The wrist-pitch joint of a robot arm is closed at the back by a part that also carries the joint's driver board and the fork's second bearing. Take the rear edge of the drum as datum: the drum is 57 mm outside and 47 mm in bore, with three M2.5 threads on a 52 mm circle; the board's underside lies 5.4 mm inside, with two M2 screws on a 37 mm circle, in line with one of those threads, and its sockets, 5.2 mm deep, reach 17.8 mm to each side of that line. A 15 × 21 × 4 mm ball bearing, fixed in the fork, sits from 4 to 8 mm outside, loaded with up to 140 N across the axis, and must not be squeezed lengthwise. Dusty indoor air; 100 a year.

Bearing and drum have to share one axis, so lid, pilot and stub are turned together from 6061, and then anodised.

The lid is 2 mm thick. Its pilot, 1 mm high with 0.04 mm of play, carries the sideways load into the drum and spares the three screws. A channel 36.2 mm wide is milled across the pilot, which gives the sockets 0.3 mm at each side. Two 4 mm posts hold the board 5.4 mm up, so the sockets clear the lid by 0.2 mm.

The stub is 14.98 mm across. The bearing slides on it and stays 0.5 mm from the shoulder, so fork and drum may differ a little in width without loading the balls. At 140 N the solid stub sees about 1 MPa; the bearing sets its size.

CAD program (build123d, mm):

```python
"""Pitch cover. z = 0 is the joint's output face; the drum's rear edge lies at z = -56, its inside toward +z and the stub toward -z."""

import math
from dataclasses import dataclass, replace
from build123d import *

CLEAR = {2: 2.4, 2.5: 2.9, 3: 3.4, 4: 4.5, 5: 5.5, 6: 6.6, 8: 9}
LEAD_IN = 0.5
SLIP = 0.04  # play of a pilot in its bore
DISC_T = 5
BOARD_T = 1.6
BOARD_HOLES = 37
THERMAL_PAD, THERMAL_PAD_AT, THERMAL_GAP = (15, 6, 4), (1, -18), 3.4  # in the large joints, squeezed between the board's bridge and a boss of the cover
BUS_PLUG = (15.6, 5.2)
WINDOW_HALF = 18.1
IDLE_BEARING = (15, 21, 4)
IDLE_STUB = 14.98
IDLE_FLOAT = 0.5
GEAR_WEB = 1.5


@dataclass(frozen=True)
class Joint:
    """One size of joint: a crossed roller bearing and a planetary gear set in front of a wall, an outrunner and its driver behind it."""

    name: str  # of its motor, shaft and output disc
    drum: float
    journal: float  # the crossed roller bearing: inside, outside, width
    race: float
    race_w: float
    lip: float  # bore of the retainer
    ring: float  # outside of the ring gear
    ring_teeth: int
    faces: tuple  # width of each stage's teeth, from the motor on
    stator: float
    stack: float
    end_turns: float  # room at each end of the stack; the windings leave 0.5 of it
    room: float  # bore round the rotor
    bolt: float  # also the size of the six pins that take the ring gear's torque
    bolts: int
    bolt_circle: float
    retainer_screws: int
    retainer_circle: float
    cheek: float
    pin_top: float  # two pins on the carrier take the torque into the output piece
    torque: tuple  # of the motor, rated and peak

    gear_top = property(lambda j: -DISC_T - j.race_w)
    gear_floor = property(lambda j: j.gear_top - sum(face + GEAR_WEB for face in j.faces) - 0.5 - GEAR_WEB)
    motor_floor = property(lambda j: j.gear_floor - 3)
    stack_top = property(lambda j: j.motor_floor - j.end_turns)
    spigot_end = property(lambda j: j.stack_top - j.stack)
    shaft_end = property(lambda j: j.spigot_end - j.end_turns)
    rotor_back = property(lambda j: j.shaft_end - 1.5)
    board = property(lambda j: j.rotor_back - 3 - BOARD_T)
    roof = property(lambda j: j.board + BOARD_T + 0.3)
    rear = property(lambda j: j.board - BUS_PLUG[1] - 0.2)
    back = property(lambda j: j.rear - 2)
    fork = property(lambda j: 2 - j.back)  # between the cheeks
    collar = property(lambda j: j.drum / 2 + 5)  # from the axis to the tube's end

    def output_holes(j, z):
        return circle_of(j.bolt_circle, j.bolts, z, 180 / j.bolts)

    def output_pins(j, z, start=0):
        return circle_of(j.bolt_circle, 2, z, start)

    def retainer_holes(j, z):
        return circle_of(j.retainer_circle, j.retainer_screws, z, 180 / j.retainer_screws)

    def ring_pins(j, z):
        return circle_of(j.ring - 10, 6, z)

    def cover_holes(j, z):
        return circle_of((j.drum + j.room) / 2, 3, z, 60)


SMALL = Joint("Small", drum=57, journal=30, race=41, race_w=5, lip=37, ring=41, ring_teeth=72, faces=(3, 5), stator=40, stack=10, end_turns=2.5, room=47,
              bolt=3, bolts=4, bolt_circle=21, retainer_screws=4, retainer_circle=49, cheek=5, pin_top=3.5, torque=(0.35, 0.8))
WRIST_PITCH = replace(SMALL, faces=(3, 3, 4))
UP = (0, 0, 1)
DOWN = (0, 0, -1)
STANDING, HANGING = (Align.CENTER, Align.CENTER, Align.MIN), (Align.CENTER, Align.CENTER, Align.MAX)


def circle_of(d, count, z, start=0, centre=(0, 0)):
    turns = [math.radians(start + 360 * k / count) for k in range(count)]
    return [(centre[0] + d / 2 * math.cos(a), centre[1] + d / 2 * math.sin(a), z) for a in turns]


def facing(normal, points):
    return [Plane(point, z_dir=normal).location for point in points]


def holes(normal, points, d, depth):
    """Holes into a face that looks along normal."""
    with Locations(*facing(normal, points)):
        Cylinder(d / 2, depth, align=HANGING, mode=Mode.SUBTRACT)


def studs(normal, points, d, height):
    with Locations(*facing(normal, points)):
        Cylinder(d / 2, height, align=STANDING)


def block(xs, ys, zs, mode=Mode.ADD):
    with Locations((sum(xs) / 2, sum(ys) / 2, sum(zs) / 2)):
        Box(abs(xs[1] - xs[0]), abs(ys[1] - ys[0]), abs(zs[1] - zs[0]), mode=mode)


def outline(points, plane=Plane.XY):
    """A polygon; a point's third number rounds its corner."""
    face = Face(Wire.make_polygon([p[:2] for p in points]))
    for x, y, *radius in points:
        if radius and radius[0]:
            face = face.fillet_2d(radius[0], [face.vertices().sort_by_distance((x, y, 0))[0]])
    return plane * (face if face.normal_at().Z > 0 else -face)


def rounded(xs, ys, radius, plane=Plane.XY):
    return outline([(xs[0], ys[0], radius), (xs[1], ys[0], radius), (xs[1], ys[1], radius), (xs[0], ys[1], radius)], plane)


def square(size, radius, plane=Plane.XY):
    return rounded((-size[0] / 2, size[0] / 2), (-size[1] / 2, size[1] / 2), radius, plane)


def level(z):
    return Plane.XY.offset(z)


def turned(profile, mode=Mode.ADD):
    """A profile of (radius, z) turned about z."""
    revolve(outline(profile, Plane.XZ), Axis.Z, mode=mode)


def board_holes(z):
    return circle_of(BOARD_HOLES, 2, z)


j = WRIST_PITCH
stub = True

bore, end, shoulder = IDLE_STUB, -j.fork - IDLE_BEARING[2], IDLE_FLOAT - j.fork
with BuildPart() as cover:
    turned([(0, j.back), (j.drum / 2 - LEAD_IN, j.back), (j.drum / 2, j.back + LEAD_IN), (j.drum / 2, j.rear), ((j.room - SLIP) / 2, j.rear), ((j.room - SLIP) / 2, j.rear + 1), (0, j.rear + 1)])
    block((-j.drum, j.drum), (-WINDOW_HALF, WINDOW_HALF), (j.rear, j.rear + 1), Mode.SUBTRACT)
    if j.name == "Large":  # the boss under the thermal pad
        extrude(Pos(THERMAL_PAD_AT) * square(THERMAL_PAD, 0.5, level(j.rear)), j.board - THERMAL_GAP - j.rear)
        on_channel = cover.edges().filter_by(Axis.Z).filter_by_position(Axis.Y, -WINDOW_HALF - 0.1, -WINDOW_HALF + 0.1)
        fillet(on_channel.sort_by_distance((*THERMAL_PAD_AT, j.rear))[:2], 2.5)
    studs(UP, board_holes(j.rear), 4, j.board - j.rear)
    if stub:
        turned([(0, j.back), (bore / 2 + 1, j.back), (bore / 2 + 1, shoulder), (bore / 2, shoulder), (bore / 2, end + 0.3), (bore / 2 - 0.3, end), (0, end)])
    holes(UP, board_holes(j.board), 2, j.board - j.back)
    holes(DOWN, j.cover_holes(j.back), CLEAR[2.5], 2)

result = cover.part
```
